In each finger of a robot hand, two extension springs pull a joint open. Each spring's lower hook needs something to hang on, and that is this part: 800 a year.

It sits in a steel plate 1.2 mm thick, in a reamed 1.98 mm hole. Call the plate's inner face zero. The hook is of 0.5 mm wire, 2.05 mm across inside, and its middle must run 0.35 mm in from that face. A moving link passes 2.4 mm in. On the other side a fork's cheek is only 0.1 mm from the plate. Other parts come within 1.5 mm of the stud's axis when the finger is fully bent.

The spring pulls sideways with 3 to 8.3 N, and its angle changes a little with each bend. The hook is pulled on by hand at assembly and must not slip off. No oil, dry room.

Strength is no issue: 8.3 N at 0.35 mm bends a 1.5 mm neck at about 9 MPa. The hook and the cramped space set the shape.

The neck is 1.5 mm in diameter, so the 2.05 mm hook drops over it easily, and 0.7 mm long, which keeps the 0.5 mm wire near its plane with 0.2 to spare. A head 2.4 mm across and 0.5 thick is wider than the hook's inside and stops it from slipping off. The stud ends 1.2 mm in from the plate, half way to the moving link.

The foot is 2 mm in diameter, pressed into the 1.98 mm hole. It is as long as the plate is thick, so pressing on a flat anvil leaves it flush, clear of the fork's cheek. A small chamfer starts it in the hole.

All of this is one turned profile. I take 303 stainless because it cuts cleanly at this size and needs no coating, only passivating.

The model, in CadQuery:

```python
"""Spring stud."""

import cadquery as cq

PIN = 2
CRANK_T = 1.2
HOOK_SLOT = 0.7
STUD_NECK = 1.5
STUD_HEAD = (2.4, 0.5)


def spin(profile):
    """Revolves half a section, drawn in (radius, z), about z."""
    return cq.Workplane("XZ").polyline(profile).close().revolve(360, (0, 0), (0, 1))


def stud_profile():
    """The plate's inner face lies on z = 0."""
    r, neck, (head, t), low = PIN / 2, STUD_NECK / 2, STUD_HEAD, -CRANK_T
    return [
        (0, low),
        (r - 0.1, low),
        (r, low + 0.25),
        (r, 0),
        (neck, 0),
        (neck, HOOK_SLOT),
        (head / 2, HOOK_SLOT),
        (head / 2, HOOK_SLOT + t),
        (0, HOOK_SLOT + t),
    ]


result = spin(stud_profile())
```
